- Closes the tail of a drone over its power connections.
- Datum: frame centre; u forward, y left, w up, square to the frame.
- Lower tray: rim in the plane w = 30, ending at u = -278 at the sides. In front of the arm hinges the frame's sides, |y| = 130 to 160, have their top in the same plane. Its tail edge is at u = -364 for |y| up to 58, then runs to u = -312 at |y| = 157. Posts for 3.5 mm thread-forming screws from above at (-350, ±40) and (-322, ±112).
- Power connections, under a soft lid of their own, reach w = 76; a plug's contacts stand up to w = 86 in the space under the battery's nose.
- Battery, 250 mm wide, is lifted out past the front edge, tilted 11° to w. At w = 90 its back is at u = -188; a nose 76 mm wide reaches u = -250.
- Arm hinges: from u = -272 to -205 keep |y| above 140 free up to w = 44.
- Sun, rain, fertiliser dust; knocks from the battery.
- 2,000 a year.

It is a light weather shell that sees sun every day, so I mould it in ASA, which keeps its colour and toughness outdoors without paint. The wall is 2.5 mm, and flat facets with 6 mm rounded edges stiffen it.

The roof falls from w = 92 in front to 80 at the tail, which clears the connections at 76 and sheds water. The bottom edge is one flat plane, which lies on the tray's rim and, in front of the hinges, on the frame's sides.

The battery's opening is stepped. At the roof, after draft, it is about 254 mm wide back to u = -198, then about 84 mm wide back to u = -269 for the nose. That leaves 2 and 4 mm at the sides, and more behind because the battery moves at a slant. Rain gets in through these gaps, which are 10 mm behind the battery and 18 mm behind its nose, so the connections need their own lid. A notch in each side wall, open at the bottom, clears the hinges.

Four wells sink the screws to a 3 mm floor at the rim, so short screws reach the posts. Wells, opening and notches all release along w, so the mould needs no slides.

CAD program (build123d, mm):

```python
"""Rear cover."""

import math
from functools import cache
from build123d import *

BEAM_H = 60
BEAM_TOP = BEAM_H / 2
WALL = 2.5
REAR_COVER_SCREWS = [(-350, 40), (-322, 112)]
Z = Vector(0, 0, 1)
SIDES = (-1, 1)


def tan(angle):
    return math.tan(math.radians(angle))


def both_sides(spots):
    return [(x, side * y) for x, y in spots for side in SIDES]


def mirrored(half):
    """A closed outline from its half on one side of the x axis."""
    return half + [(x, -y, *r) for x, y, *r in reversed(half) if y]


def outline(points, r=0, inset=0, z=0):
    """A closed sketch through points (x, y) or (x, y, corner radius), drawn inward by inset."""
    if sum(a[0] * b[1] - a[1] * b[0] for a, b in zip(points, points[1:] + points[:1])) < 0:
        points = points[::-1]
    spots, turns = [Vector(p[0], p[1], z) for p in points], []
    for k, spot in enumerate(spots):
        a, b = (spot - spots[k - 1]).normalized(), (spots[(k + 1) % len(spots)] - spot).normalized()
        angle = math.atan2(a.cross(b).Z, a.dot(b))
        corner = spot + Z.cross(a + b) * (inset / (1 + a.dot(b)))
        radius = points[k][2] if len(points[k]) > 2 else r
        if radius:
            radius = max(radius - inset * math.copysign(1, angle), 0.3)
            reach = radius * math.tan(abs(angle) / 2)
            turns.append((corner - a * reach, corner + (b - a).normalized() * radius * (1 / math.cos(angle / 2) - 1), corner + b * reach))
        else:
            turns.append((corner,))
    edges = []
    for turn, following in zip(turns, turns[1:] + turns[:1]):
        if len(turn) == 3:
            edges.append(Edge.make_three_point_arc(*turn))
        if (following[0] - turn[-1]).length > 1e-5:
            edges.append(Edge.make_line(turn[-1], following[0]))
    return Wire(edges)


def prism(points, z0, z1, r=0, draft=0, inset=0, on=Plane.XY):
    """An outline extruded from z0 to z1; with draft it narrows on the way."""
    if not draft:
        return on * Solid.extrude(Face(outline(points, r, inset, z0)), (0, 0, z1 - z0))
    return on * Solid.make_loft([outline(points, r, inset, z0), outline(points, r, inset + abs(z1 - z0) * tan(draft), z1)], ruled=True)


def peg(at, d, length, along=Z, draft=0):
    """A round boss or hole that starts at a point; with draft it narrows on the way."""
    start = Plane(at, z_dir=along)
    return Solid.make_cone(d / 2, d / 2 - length * tan(draft), length, start) if draft else Solid.make_cylinder(d / 2, length, start)


def faceted(facets, inside, inset=0, edge_r=0, symmetric=True):
    """A convex body bounded by flat facets (three points each), drawn inward by inset, its edges rounded."""
    inside, planes = Vector(inside), []
    for facet in facets:
        for side in ((1, -1) if symmetric else (1,)):
            a, b, c = (Vector(x, side * y, z) for x, y, z in facet)
            normal = (b - a).cross(c - a).normalized()
            normal *= math.copysign(1, normal.dot(a - inside))
            if side > 0 or abs(normal.Y) > 1e-6:
                planes.append((a, normal))
    radius = max(edge_r - inset, 0)
    body = Solid.make_box(1600, 1600, 1600, Plane(inside - Vector(800, 800, 800)))
    for a, normal in planes:
        body = body.split(Plane(a - normal * (inset + radius), z_dir=normal), Keep.BOTTOM)
    return body.offset_3d([], radius, kind=Kind.ARC) if radius else body


def across(a, b):
    return (a[0], 0, a[1]), (b[0], 0, b[1]), (b[0], -1, b[1])


def level(z):
    return across((0, z), (1, z))


def cut(*solids):
    add(list(solids), mode=Mode.SUBTRACT)


ALONG_Y = Plane.XZ  # sketch (x, z), extruded along -y
COVER_EDGE_R = 6


def well(x, y, floor, top):
    """A screw well, sunk from above: its outside and its hole."""
    rise = top - floor
    return peg((x, y, top), 13 + 2 * rise * tan(0.6), rise, -Z, 0.6), [peg((x, y, top), 8.4 + 2 * (rise - 3) * tan(0.6), rise - 3, -Z, 0.6), peg((x, y, floor - 1), 3.8, 5)]


TAIL = [(-364, -58, BEAM_TOP), (-312, -157, BEAM_TOP)]
REAR_COVER = [across((-190, 92), (-325, 80)), across((-325, 80), (-364, BEAM_TOP)), ((-190, -157, BEAM_TOP), TAIL[1], (-190, -155, 72)), (*TAIL, (-296, -140, 62)),
              ((-190, -155, 76), (-300, -150, 52), (-190, -105, 92)), across((-184, BEAM_TOP), (-188, 92)), level(0)]
REAR_FORK_EDGE = -276


@cache
def rear_cover_body(inset=0):
    return faceted(REAR_COVER, (-260, 0, 50), inset, COVER_EDGE_R)


with BuildPart() as cover:
    add(rear_cover_body())
    cut(rear_cover_body(WALL))
    for x, y in both_sides(REAR_COVER_SCREWS):
        outside, holes = well(x, y, BEAM_TOP, 90)
        add(outside & rear_cover_body(1))
        cut(*holes)
    split(bisect_by=Plane.XY.offset(BEAM_TOP), keep=Keep.TOP)
    cut(prism(mirrored([(-170, 128, 0), (-199, 128, 4), (-199, 43, 4), (-270, 43, 8)]), 20, 100, 0, 0.6))
    cut(*(prism([(REAR_FORK_EDGE, 20), (REAR_FORK_EDGE + 4, 44), (-205, 47), (-203, 20)], side * 140, side * 170, on=ALONG_Y) for side in SIDES))

result = cover.part
```
